A trolley base is pushed by hand along a 2.5 mm steel wall. A tongue of that wall reaches into an opening and keeps the base from catching. We need a part behind the wall that stiffens this tongue.

Datum: x = 0 at the tongue's root, z = 0 on the floor plate. The tongue runs from z = 122 to 230 and is flat to x = 101. It then folds 4 mm backwards and ends at x = 115. The opening's upright edge, above and below the tongue, also folds backwards from x = 5. Wall and floor plate are both free to weld to where x is below 0.

A base can press the tip backwards with 360 N. A lifting carriage passes 9 mm behind the wall and 5 mm behind the tip, and must not be touched. The hall is damp. 60 a year.

The tip load bends the tongue about its root, so the backing has to carry on past the root into something firm. I make it one flat L: an arm 100 x 100 mm behind the tongue, and a leg 100 mm wide that runs down to the floor plate and is welded there.

It is laser-cut from 4 mm S355. At the leg's edge the moment is 360 N x 119.5 mm = 43 N m. If this plate takes all of it, that is 43,000 / 267 mm³ = 161 MPa. The arm alone then bends about 1.8 mm at the tip, inside the 5 mm gap. Four millimetres of plate also leave 5 mm to the carriage.

The arm stops 4 mm short of the tongue's edges at top and bottom, which gives a land for the stitch welds. Between the stitches, damp would creep in behind the plate, where no paint reaches. So the open seams are filled with paintable seam sealer after welding, and then the frame is painted. The arm ends 5 mm before the tip's fold, and the leg ends 9 mm before the folds of the opening, so it lies flat. The free corners have 3 mm radii.

CAD program (build123d, mm):

```python
"""Rear doubler, drawn flat with y as its height. The tongue's root is at x = 841.5, the top of the floor plate at y = 5."""

import math
from build123d import *

PLATE_T = 5
MID_X = 690
PLATE_4 = 4
FLARE_ANGLE = 25
WINDOW_X = (-124, 28)
TONGUE_X = -28
TONGUE_Z = (127, 235)
RAMP_L, RAMP_ROOT, RELIEF = 16, 5, 3  # the upright edges are folded outward, so that a base's sockets slide over them
RAMP_RUN = RAMP_L * math.cos(math.radians(FLARE_ANGLE))
DOUBLER_LAND = 4
DOUBLER_LEG = 100
DOUBLER_Z, DOUBLER_END = (TONGUE_Z[0] + DOUBLER_LAND, TONGUE_Z[1] - DOUBLER_LAND), TONGUE_X - RAMP_RUN - RAMP_ROOT
ARM_OFF = 295
ARM_X = (MID_X - ARM_OFF, MID_X + ARM_OFF)


def round_corners(sketch, r, *points):
    fillet([v for v in sketch.vertices() if any(math.dist((v.X, v.Y), p) < 0.01 for p in points)], r)


(low, high), end, x1 = DOUBLER_Z, ARM_X[1] + DOUBLER_END, ARM_X[1] + WINDOW_X[0] - RAMP_RUN - RAMP_ROOT - DOUBLER_LAND
x0 = x1 - DOUBLER_LEG
with BuildPart() as doubler:
    with BuildSketch() as outline:
        Polygon((x0, PLATE_T), (x1, PLATE_T), (x1, low), (end, low), (end, high), (x0, high), align=None)
        round_corners(outline, RELIEF, (x1, low), (end, low), (end, high), (x0, high))
    extrude(amount=PLATE_4 / 2, both=True)

result = doubler.part
```
